- Front end of a flame detector's housing; it holds the windows and the electronics.
- Datum: the barrel's front rim, on its axis, z forward. The x axis is turned 140° from one cover screw.
- Barrel: 72 mm bore, 20 mm deep; three M4 threads on a 92 mm circle.
- Sensors at y −5: UV at x 15, front at z 31.5; IR at x −21.5, with a filter before it whose front is at z 31.8. Test lamps about x −3.5; status lamp at (−2, −17.5).
- Windows: UV 22 x 6, IR 16 x 8, two lamp windows 10 x 8 mm, each pressed forward by an O-ring of 2 mm cord. The retainer plate backs the lamp windows' O-rings directly, the UV one through a 2 mm ring and the IR one through the filter holder's 1.5 mm flange.
- Retainer plate: front face at z 29, with M3 spacers on a 25 mm radius at 30°, 150° and 285°.
- A 0.5 mm mirror strip on the face returns lamp light to both sensors.
- IP66; flame path 12.5 mm, cemented window paths 10 mm; 80° view.
- 100 a year.

Both paths set the shape. The spigot is 71.92 mm across and 19 mm long, with the O-ring groove close to the rim, so 12.9 mm stay unbroken behind it. Each window sits in a bored seat against a ledge. For UV, 6 mm of rim and 4 mm of ledge make 10 mm; the thicker windows need only 2 mm of ledge.

I sand cast it in A356 and turn spigot and inside together. The seats, face and threads are milled, which suits 100 a year without a die.

The front wall is 15 mm thick to hold the deep seats. A leaf-shaped recess lowers the face by 3 mm over the thinner UV window, and 45° sinks open both views. A channel 4 mm wide and 2.5 mm deep leads the lamps' light under the mirror strip.

The cover screws sit in outside lugs, away from the sealed space.

CAD program (build123d, mm):

```python
"""Front cup. The origin lies 52 behind the barrel's front rim, and x runs through a cover screw; OPTIC turns it to the brief's x axis."""

import collections
import functools
import math
from build123d import *

LOW = (Align.CENTER, Align.CENTER, Align.MIN)
HIGH = (Align.CENTER, Align.CENTER, Align.MAX)
PITCH = {3: 0.5, 4: 0.7, 5: 0.8, 6: 1, 8: 1.25, 12: 1.5, 16: 1.5, 20: 1.5}
TAP_DRILL = {3: 2.5, 4: 3.3, 5: 4.2, 6: 5, 8: 6.8, 20: 18.5}
CLEARANCE = {3: 3.4, 4: 4.5, 5: 5.5, 6: 6.6}
DRILL_PAST = 2  # pitches of drilled hole under a blind thread
BODY_FRONT = 52
LUG_Z = 62
FACE_Z = 96
BODY_FRONT_R = 42.5
FACE_R = 41
RIB_CIRCLE = 46
RIB_R = 6
LUG_R = 5.7
RIB_BLEND = 3
RIB_SUNK = 0.2  # the ribs' blends run out just under the cone
EDGE_R = 2
LEAD_IN = 0.8
SPIGOT_D, SPIGOT_L, SPIGOT_BORE = 71.92, 19, 62  # flame path: over 12.5 unbroken behind the O-ring, IEC 60079-1
GROOVE_D = 68.8
GROOVE_W = 2.8
GROOVE_AT = 2.5
COVER_SEAT = 5.8
COVER_BORE = 7.6
OPTIC_TURN, OPTIC_Y = 140, -5
FLOOR_Z, RECESS_DEEP = 81, 3
LEAF_HALF, LEAF_TIP = 27, 1.6  # round tips
LEAVES = ((13, 4.5, 24.5), (1, -7.5, 2))  # x of the tips and of both crowns
UV_X, LAMP_X, IR_X = 15, -3.5, -21.5
STATUS_AT = (-2, OPTIC_Y - 12.5)
Window = collections.namedtuple("Window", "at d thick clear backing rear")
WINDOWS = {
    "UV": Window((UV_X, OPTIC_Y), 22, 6, 14, 2, 17),
    "IR": Window((IR_X, OPTIC_Y), 16, 8, 12, 1.5, 12.6),
    "Lamp": Window((LAMP_X, OPTIC_Y), 10, 8, 6, 0, 7),
    "Status": Window(STATUS_AT, 10, 8, 6, 0, 7),
}
CEMENT, SEAL_T = 0.5, 1.6  # silicone round each window, and the O-ring behind it as squeezed
UV_SINK, IR_SINK = 18, 19
TAB_W = 6
TAB_T = 0.5
TAB_PLAY = 0.2
CHANNEL_W, CHANNEL_DEEP = 4, 2.5  # leads the test lamps' light under the reflector to both windows
SPACER_CIRCLE, SPACER_ANGLES, SPACER_THREAD = 25, (30, 150, 285), 5  # uneven, so that retainer and boards fit one way only


def tapped(d, deep):
    """A blind tapped hole, down from the current locations."""
    Cylinder(d / 2, deep, align=HIGH, mode=Mode.SUBTRACT)
    Cylinder(TAP_DRILL[d] / 2, deep + DRILL_PAST * PITCH[d], align=HIGH, mode=Mode.SUBTRACT)


def polar(r, degrees):
    return r * math.cos(math.radians(degrees)), r * math.sin(math.radians(degrees))


RIBS = [polar(RIB_CIRCLE, 120 * k) for k in range(3)]
SPACERS = [polar(SPACER_CIRCLE, angle) for angle in SPACER_ANGLES]
OPTIC = Location((0, 0, 0), (0, 0, OPTIC_TURN))


def ribbed(r, rib_r):
    """The housing's section: a round with three screw ribs."""
    with BuildSketch() as section:
        Circle(r)
        with PolarLocations(RIB_CIRCLE, 3):
            Circle(rib_r)
        fillet(section.vertices().filter_by(lambda v: abs(math.hypot(v.X, v.Y) - r) < 0.01), RIB_BLEND)
    return section.sketch


def spigot():
    """Stands on z = 0, with its O-ring groove and lead-in."""
    r, groove = SPIGOT_D / 2, GROOVE_D / 2
    with BuildPart() as ring:
        with BuildSketch(Plane.XZ):
            Polygon((0, 0), (r, 0), (r, GROOVE_AT), (groove, GROOVE_AT), (groove, GROOVE_AT + GROOVE_W), (r, GROOVE_AT + GROOVE_W),
                    (r, SPIGOT_L - LEAD_IN), (r - LEAD_IN, SPIGOT_L), (0, SPIGOT_L), align=None)
        revolve(axis=Axis.Z)
    return ring.part


@functools.cache
def cup_outside():
    with BuildPart() as cup:
        with BuildSketch(Plane.XZ) as half:
            Polygon((0, BODY_FRONT), (BODY_FRONT_R, BODY_FRONT), (FACE_R, FACE_Z), (0, FACE_Z), align=None)
            fillet(half.vertices().filter_by(lambda v: v.X > 1 and v.Y > LUG_Z), EDGE_R)
        revolve(axis=Axis.Z)
        lug_top_r = BODY_FRONT_R + (FACE_R - BODY_FRONT_R) * (LUG_Z - BODY_FRONT) / (FACE_Z - BODY_FRONT)
        loft([Pos(0, 0, BODY_FRONT) * ribbed(BODY_FRONT_R - RIB_SUNK, RIB_R), Pos(0, 0, LUG_Z) * ribbed(lug_top_r - RIB_SUNK, LUG_R)], ruled=True)
    return cup.part


def leaf(tip_x, left, right):
    with BuildSketch() as shape:
        with BuildLine():
            for crown in (left, right):
                ThreePointArc((tip_x, OPTIC_Y - LEAF_HALF), (crown, OPTIC_Y), (tip_x, OPTIC_Y + LEAF_HALF))
        make_face()
        fillet(shape.vertices(), LEAF_TIP)
    return shape.sketch


def seat_d(window):
    return window.d + 2 * CEMENT


def glass_z(window):
    return FLOOR_Z + window.backing + SEAL_T


with BuildPart() as cup:
    add(cup_outside())
    with Locations(Plane((0, 0, BODY_FRONT), z_dir=(0, 0, -1))):
        add(spigot())
    with Locations((0, 0, FLOOR_Z)):
        Cylinder(SPIGOT_BORE / 2, FLOOR_Z, align=HIGH, mode=Mode.SUBTRACT)
    with Locations(*[(x, y, BODY_FRONT + COVER_SEAT) for x, y in RIBS]):
        Hole(CLEARANCE[4] / 2, COVER_SEAT)
        Cylinder(COVER_BORE / 2, FACE_Z, align=LOW, mode=Mode.SUBTRACT)
    with BuildSketch(Plane(OPTIC).offset(FACE_Z)):
        for tip_x, left, right in LEAVES:
            add(leaf(tip_x, left, right))
    extrude(amount=-RECESS_DEEP, mode=Mode.SUBTRACT)
    with Locations(OPTIC):
        for window in WINDOWS.values():
            with Locations((*window.at, FLOOR_Z)):
                Cylinder(seat_d(window) / 2, glass_z(window) + window.thick - FLOOR_Z, align=LOW, mode=Mode.SUBTRACT)
                Cylinder(window.clear / 2, FACE_Z - FLOOR_Z, align=LOW, mode=Mode.SUBTRACT)
        for name, sink, z in (("UV", UV_SINK, FACE_Z - RECESS_DEEP), ("IR", IR_SINK, FACE_Z)):
            clear = WINDOWS[name].clear
            with Locations((*WINDOWS[name].at, z)):
                Cone(clear / 2, sink / 2, (sink - clear) / 2, align=HIGH, mode=Mode.SUBTRACT)
        with Locations(((LAMP_X + IR_X) / 2, OPTIC_Y, FACE_Z)):
            Box(LAMP_X - IR_X, TAB_W + TAB_PLAY, TAB_T, align=HIGH, mode=Mode.SUBTRACT)
        with Locations(((UV_X + IR_X) / 2, OPTIC_Y, FACE_Z)):
            Box(UV_X - IR_X, CHANNEL_W, CHANNEL_DEEP, align=HIGH, mode=Mode.SUBTRACT)
        with Locations(*[Plane((x, y, FLOOR_Z), z_dir=(0, 0, -1)) for x, y in SPACERS]):
            tapped(3, SPACER_THREAD)

result = cup.part
```
